Rear shell of an outdoor 16 A plug: it covers the terminals, takes the hand's pull and holds the cable gland. z = 0 is the face that meets the front body, positive toward the cable; sizes in mm.

- Front body: M50x2 spigot to z 6.5, then Ø42.6 to z 13 with a 42x2 O-ring on it. At 180° the meeting face has seven saw teeth, 1.3 deep, pitch 4.5.
- Bayonet ring: its flange, 1.8 thick, bore Ø56.5, turns next to that face.
- Terminal carrier: Ø40, ends at z 22, thrust 150 N. Screw heads reach Ø42 up to z 19.2.
- Cable seal: foot Ø27.2, 2 thick. Behind it a clamp ring, Ø29.4, with two 2.4 keyways that must not turn.
- Gland nut: M36x2, 14.5 of thread, 5 N m.
- IP67, self-extinguishing, opened only with a tool. 50,000 a year.

Two threads, a latch and a shaped grip in one watertight piece mean injection moulding, in flame-retardant PA6.

Behind the M50 thread a Ø47.8 bore ends in a wall at z 8. That leaves 1.5 mm for the 2 mm O-ring, a squeeze of 25 percent. The Ø56 nose is 2.2 mm long and gives the bayonet ring 0.4 mm of end play.

The latch is a tongue 2.6 mm thick, moulded in a window of the collar, 0.4 mm below its face. Only a small screwdriver in its eye can lift it off the teeth. The window ends at z 6.1, ahead of the O-ring.

A step at z 22.2 backs the terminal carrier. About 25 mm behind it is left for the cores.

In the neck, a recess 1.5 mm deep squeezes the seal's 2 mm foot, and two ribs key the clamp ring. Outside, a rib round the neck and a thumb fin on a 1.8 mm web help the hand to pull.

CAD program (CadQuery, mm):

```python
"""Housing."""

from math import cos, hypot, radians, sin, sqrt, tan
import cadquery as cq

DRAFT = 0.6
SLOPE = tan(radians(DRAFT))
PLAY = 0.2
WALL = 2.2
SHROUD_L = 37
GASKET_T = 2
GASKET_AT = SHROUD_L - 0.5
FLANGE_AT = GASKET_AT + GASKET_T
FLANGE_END = FLANGE_AT + 2.5
SPIGOT_R = 25
SPIGOT_L = 6.5
SPIGOT_BORE_R = 20.1
ORING_GROOVE = 1.5
ORING_BORE_R = 23.9
LAND_R = 21.3
GUIDE_L = 10
BOSS_END = SHROUD_L + GUIDE_L
RING_R = 39.5
NOSE_R, NOSE_L, COLLAR_R = 28, 2.2, 29.2
LIP_R, LIP_AT, COLLAR_L = 29.6, 7.8, 9.2
BARREL_R, BARREL_END, NECK_R, NECK_AT = 23.7, 22, 17, 30.5
SPINE_W, SPINE_FOOT, SPINE_APEX, SPINE_FLARE = 27, 6, 37, 1.35  # the flared wedge that carries the spine up from the neck
SPINE_HOLLOW_W, SPINE_HOLLOW_ANGLE = (35, 27), 66
GRIP_R, GRIP_AT, GRIP_T, GRIP_ANGLE = 22.3, 38, 2.2, 49
FIN_TOP, FIN_ARC_R, FIN_W, FIN_T, FIN_FLARE = 34, 19.5, 5.5, 1.8, 6
GLAND_R = 18
GLAND_AT = 54.5
HOUSING_L, SEAT_AT, SEAT_R, LEDGE_R = 69, 49, 14.9, 10.3
BARREL_BORE_R = LAND_R + PLAY
SPLINE_W, SPLINE_H, SPLINE_L = 2, 0.9, 8  # ribs that stop the clamp ring turning
WINDOW_GAP, WINDOW_END = 1.2, 6.1  # latch window, ending short of the O-ring's bore
TONGUE_R, TONGUE_AT, TONGUE_T, TONGUE_L = 25.5, 0.4, 2.6, 13
PAWL_H = 1.2
PAWL_L = 3
EYE_L, EYE_END, BLADE_W, BLADE_T, BLADE_AT = 5.6, 4.6, 3.4, 1, 2.3  # sunken eye for a 3 mm screwdriver
TOOTH_FLAT = 1.6
CARRIER_R = SPIGOT_BORE_R - 0.1
CARRIER_L = 16
RECESS_R, RECESS_L = 14, 1.5  # takes the seal's foot; the clamp ring stops on its rim

FRONT = cq.Plane((0, 0, 0), (0, -1, 0), (-1, 0, 0))  # r along -y, z up: keeps the seam away from the spine


def polar(r, angle):
    return r * cos(radians(angle)), r * sin(radians(angle))


def outline(*corners, plane="XZ"):
    """A sketch through (r, z) corners; a third number rounds that corner."""
    points = [c[:2] for c in corners]
    sketch = cq.Sketch().polygon([*points, points[0]])
    for r, z, radius in (c for c in corners if len(c) == 3):
        sketch = sketch.vertices(cq.selectors.NearestToPointSelector((r, z, 0))).fillet(radius).reset()
    return cq.Workplane(plane).placeSketch(sketch)


def turned(*corners, plane="XZ", angle=360):
    """An outline revolved about the z axis."""
    return outline(*corners, plane=plane).revolve(angle, (0, 0, 0), (0, 1, 0))


def on_radius(edge, r):
    return all(abs(hypot(edge.positionAt(t).x, edge.positionAt(t).y) - r) < 0.01 for t in (0.2, 0.5, 0.8))


def latch_prism(inner_r, outer_r, *corners):
    """An outline through (y, z) corners, between two radii on the latch's side."""
    ring = cq.Workplane("XY", origin=(0, 0, -COLLAR_L)).circle(outer_r).circle(inner_r).extrude(2 * COLLAR_L)
    return ring.intersect(outline(*corners, plane="YZ").extrude(-RING_R))


def housing_shoulder():
    """The barrel, scooped down to the neck on both sides of its spine."""
    start = 2 * BARREL_END - NECK_AT

    def between(edge):
        return start + 1 < edge.positionAt(0.5).z < GRIP_AT - 1

    spine = cq.Solid.makeLoft([
        cq.Wire.makePolygon([(-k * SPINE_W / 2, k * SPINE_FOOT, z), (k * SPINE_W / 2, k * SPINE_FOOT, z),
                             (0, k * SPINE_APEX, z)], close=True)
        for k, z in ((SPINE_FLARE, start), (1, GRIP_AT))])
    return (
        turned((0, start), (2 * BARREL_R - NECK_R, start), (NECK_R, NECK_AT, 9), (NECK_R, GRIP_AT), (0, GRIP_AT),
               plane=FRONT)
        .union(cq.Workplane(obj=spine))
        .edges().filter(lambda e: between(e) and 0 < e.positionAt(0.5).y < SPINE_APEX - 1 and e.geomType() != "CIRCLE")
        .fillet(8)
        .intersect(turned((0, start), (BARREL_R, start), (BARREL_R, GRIP_AT), (0, GRIP_AT), plane=FRONT))
        .edges().filter(lambda e: between(e) and on_radius(e, BARREL_R) and abs(e.positionAt(0.3).x) > 1)
        .fillet(2.5)
    )


def housing_hollow():
    """The housing's inside: thread, O-ring bore, step behind the carrier, room for the wires, seat of the cable seal."""
    step, ledge, bore_r = BOSS_END + CARRIER_L + PLAY - FLANGE_END, SEAT_AT - 2, NECK_R - WALL
    back, heads, rib = SPIGOT_L + ORING_GROOVE, step - 2.5, GRIP_AT - GRIP_T / 2
    sections = []
    for width, z in zip(SPINE_HOLLOW_W, (heads, rib)):  # cores out the spine
        foot, top = (width / 2 - y / tan(radians(SPINE_HOLLOW_ANGLE)) for y in (SPINE_FOOT, BARREL_R))
        sections.append(cq.Wire.makePolygon(
            [(-foot, SPINE_FOOT, z), (foot, SPINE_FOOT, z), (top, BARREL_R, z), (-top, BARREL_R, z)], close=True))
    core = cq.Workplane(obj=cq.Solid.makeLoft(sections)).intersect(
        turned((0, heads), (BARREL_BORE_R - 0.3, heads), (BARREL_BORE_R - 0.6, rib), (0, rib)))
    return core.union(turned(
        (0, 0), (SPIGOT_R, 0), (SPIGOT_R, SPIGOT_L), (ORING_BORE_R, SPIGOT_L), (ORING_BORE_R, back), (BARREL_BORE_R, back),
        (BARREL_BORE_R - 0.15, heads), (CARRIER_R + PLAY, heads + 1.2), (CARRIER_R + 0.1, step), (CARRIER_R - 1.2, step),
        (CARRIER_R - 1.3, BARREL_END + 2.5, 2), (bore_r + 0.25, NECK_AT - 0.5, 8), (bore_r, ledge, 0.6),
        (LEDGE_R, ledge, 1), (LEDGE_R, SEAT_AT), (RECESS_R, SEAT_AT), (RECESS_R, SEAT_AT + RECESS_L),
        (SEAT_R, SEAT_AT + RECESS_L), (SEAT_R + 0.2, HOUSING_L), (0, HOUSING_L)))


def housing_grip():
    """The rib round the neck, drawn up into the back of the fin, and the neck and gland that rise from it."""
    x, y = polar(GRIP_R, GRIP_ANGLE)
    throat = y + (x - FIN_W / 2) / tan(radians(GRIP_ANGLE))
    edge = GRIP_T / 2 - FIN_TOP * SLOPE
    setback = 6 * tan(radians(GRIP_ANGLE / 2))  # of the throat's 6 mm rounding
    dx, dy = polar(setback, GRIP_ANGLE - 90)
    drafted = [(0, -GRIP_T / 2), (FIN_TOP, -edge), (FIN_TOP, edge), (0, GRIP_T / 2)]
    wedge = outline(*[(u, GRIP_AT + v) for u, v in drafted]).extrude(4 * FIN_TOP).translate((0, 2 * FIN_TOP, 0))
    # one half, mirrored at the end
    rib = (
        cq.Workplane("XY", origin=(0, 0, GRIP_AT - GRIP_T))
        .moveTo(0, -GRIP_R)
        .threePointArc((GRIP_R, 0), (x, y))
        .lineTo(FIN_W / 2 + dx, throat + dy)
        .tangentArcPoint((FIN_W / 2, throat + setback), relative=False)
        .lineTo(FIN_W / 2, FIN_TOP - 1)
        .lineTo(0, FIN_TOP - 1)
        .close()
        .extrude(2 * GRIP_T)
        .intersect(wedge)
        .faces().filter(lambda f: abs(f.normalAt().z) < 0.5 and f.normalAt().x > -0.5)
        .edges().filter(lambda e: abs(e.tangentAt(0.5).z) < 0.5)
        .fillet(0.6)
    )
    neck = turned(
        (0, GRIP_AT), (NECK_R, GRIP_AT), (NECK_R, GLAND_AT - 1), (GLAND_R, GLAND_AT), (GLAND_R, HOUSING_L - 0.5),
        (GLAND_R - 0.5, HOUSING_L), (0, HOUSING_L), plane=FRONT, angle=180)
    return (
        rib.union(neck)
        .edges().filter(lambda e: GRIP_AT < e.positionAt(0.5).z < GRIP_AT + GRIP_T and on_radius(e, NECK_R))
        .fillet(1)
        .mirror("YZ", union=True)
    )


def housing_fin():
    """The thumb rest: an arched rim that flares toward its toe, on a thin web."""
    centre, back = (FIN_TOP - FIN_ARC_R, GRIP_AT - GRIP_T / 2), GRIP_AT + GRIP_T / 2 + 0.1
    top = FIN_W / 2 + 0.1
    toe = top + back * tan(radians(FIN_FLARE))
    root = BARREL_R - 2

    def arch(r, end):
        """Three (y, z) points of an arc about the centre, from the root up to the height end."""
        return ((root, centre[1] - sqrt(r**2 - (root - centre[0])**2)), (centre[0] + r, centre[1]),
                (centre[0] + sqrt(r**2 - (end - centre[1])**2), end))

    outer, inner, middle = arch(FIN_ARC_R, back), arch(FIN_ARC_R - FIN_T, back), arch(FIN_ARC_R - FIN_T / 2, GRIP_AT)
    rim = (
        cq.Workplane("YZ", origin=(-toe, 0, 0))
        .moveTo(*outer[0]).threePointArc(outer[1], outer[2])
        .lineTo(*inner[2]).threePointArc(inner[1], inner[0])
        .close()
        .extrude(2 * toe)
        .intersect(outline((-toe, 0), (toe, 0), (top, back), (-top, back)).extrude(-2 * FIN_TOP))
        .edges("%ELLIPSE").fillet(0.6)
    )
    web = (
        cq.Workplane("YZ", origin=(-FIN_T / 2, 0, 0))
        .moveTo(*middle[0]).threePointArc(middle[1], middle[2])
        .lineTo(root, GRIP_AT)
        .close()
        .extrude(FIN_T)
    )
    return rim.union(web)


housing = turned(
    (0, 0), (NOSE_R, 0), (NOSE_R, NOSE_L), (COLLAR_R, NOSE_L), (COLLAR_R, LIP_AT), (LIP_R, LIP_AT + 0.3),
    (LIP_R, COLLAR_L, 0.6), (BARREL_R, COLLAR_L + 0.5, 3), (BARREL_R, BARREL_END - 5), (0, BARREL_END - 5),
    plane=FRONT)
housing = housing.union(housing_shoulder()).union(housing_fin())
# where the fin's toe meets the barrel
housing = housing.edges(cq.selectors.NearestToPointSelector((0, BARREL_R, BARREL_END - 2))).fillet(1.5)
housing = housing.union(housing_grip())
housing = housing.cut(housing_hollow())
splines = (
    cq.Workplane("XY", origin=(0, 0, SEAT_AT + RECESS_L))
    .pushPoints([(SEAT_R, 0), (-SEAT_R, 0)])
    .rect(2 * SPLINE_H, SPLINE_W)
    .extrude(SPLINE_L, taper=1)
)
housing = housing.union(splines)
# latch: a tongue below the collar's face props against the saw teeth; only a blade in its eye lifts it
top, side = TONGUE_AT + TONGUE_T, (EYE_L - BLADE_W) / 2
housing = housing.cut(latch_prism(
    ORING_BORE_R, RING_R, (TONGUE_L, 0), (TONGUE_L, WINDOW_END, 0.6), (-WINDOW_GAP, WINDOW_END, 0.6),
    (-WINDOW_GAP, 0)))
housing = housing.union(latch_prism(
    TONGUE_R, NOSE_R, (TONGUE_L, TONGUE_AT), (PAWL_L, TONGUE_AT), (TOOTH_FLAT / 2, -PAWL_H), (0, -PAWL_H),
    (0, EYE_END), (EYE_L, EYE_END, 0.6), (EYE_L, top, 0.6), (TONGUE_L, top, 0.6), (TONGUE_L, top + 1),
    (TONGUE_L + 1, top + 1), (TONGUE_L + 1, TONGUE_AT)))
housing = housing.cut(latch_prism(
    SPIGOT_R, RING_R, (side, BLADE_AT), (side + BLADE_W, BLADE_AT), (side + BLADE_W, BLADE_AT + BLADE_T),
    (side, BLADE_AT + BLADE_T)))

result = housing
```
